Maize grains sometimes stick in the pockets of a seed-metering disc. A small spring must push each pocket empty as it passes over the outlet.

- The disc is nylon, 6 mm thick, and turns at up to 20 rpm. Over the outlet it runs away from the spring's screwed end, 28° off the line of the spring's slot. It has six pockets, 13 mm in diameter at the top, with slightly bevelled rims.
- The spring's seat faces down, 19.3 mm above the disc's top. It lies in a slot 6.6 mm wide that ends 36 mm from the pocket's middle.
- One 2.2 mm tapping screw holds it from below, 32.6 mm from the pocket's middle.
- Between pockets it rides on the disc, and it must climb out of each pocket without catching.
- A push of 1 to 4 N is enough; more would only wear the disc.
- Dew and seed dust; no lubricant.

One is needed a year.

A leaf spring does this with no pivot to clog. I laser-cut it from hard 301 stainless strip, which stays springy and does not rust in dew, and bend it twice.

From a 10 mm pad under the seat, the leaf slopes down at 40° and reaches 2 mm below the disc's top when a pocket is beneath it. The disc runs from the pad towards the tip, so the pocket's following rim meets this slope and lifts the leaf out. Beyond the tip it turns up again in a 7 mm tail, which keeps the cut end off the disc. The bends have a 2 mm inside radius, which also gives a smooth rubbing point.

At 0.5 × 6 mm and a free length of 33 mm, riding up 2 mm bends the sloping leaf by 2.6 mm. That takes about 3 N and stresses it to roughly 340 MPa, low for hard spring strip. The 6 mm width leaves 0.3 mm each side in the slot, which keeps the leaf from turning on its single screw.

The model, in build123d:

```python
"""Knocker. A leaf spring that rides on the disc and drops into each pocket over the outlet.

z = 0 is the seat, 19.3 above the disc's top; x = 0 is the pocket's middle.
"""

import math
from build123d import *

PLAY = 0.3
KNOCKER_T, KNOCKER_W, KNOCKER_R, KNOCKER_Z, KNOCKER_DIP, KNOCKER_PAD, KNOCKER_TAIL = 0.5, 6, 2, 19, 2, 10, 7
KNOCKER_SLOPE = 40


def polar(r, angle):
    return r * math.cos(math.radians(angle)), r * math.sin(math.radians(angle))


def bent_strip(centre_line, thickness, plane, inside=None):
    """The edge view of bent sheet; each bend has an inside radius of one thickness, if no other is given."""
    with BuildSketch(plane) as sketch:
        with BuildLine():
            FilletPolyline(*centre_line, radius=(inside or thickness) + thickness / 2)
        trace(line_width=thickness)
    return sketch.sketch


KNOCKER_DROP = KNOCKER_Z + PLAY + KNOCKER_DIP - KNOCKER_T + (KNOCKER_R + KNOCKER_T / 2) * (1 / math.cos(math.radians(KNOCKER_SLOPE)) - 1)
KNOCKER_RUN = KNOCKER_DROP / math.tan(math.radians(KNOCKER_SLOPE))
KNOCKER_SCREW = -KNOCKER_RUN - KNOCKER_PAD + KNOCKER_W / 2
KNOCKER_LINE = [(-KNOCKER_RUN - KNOCKER_PAD, -KNOCKER_T / 2), (-KNOCKER_RUN, -KNOCKER_T / 2), (0, -KNOCKER_T / 2 - KNOCKER_DROP),
                (polar(KNOCKER_TAIL, KNOCKER_SLOPE)[0], polar(KNOCKER_TAIL, KNOCKER_SLOPE)[1] - KNOCKER_T / 2 - KNOCKER_DROP)]

with BuildPart() as leaf:
    extrude(bent_strip(KNOCKER_LINE, KNOCKER_T, Plane.XZ, KNOCKER_R), amount=KNOCKER_W / 2, both=True)
    with Locations((KNOCKER_SCREW, 0)):
        Hole(1.2, 2 * KNOCKER_T)

result = leaf.part
```
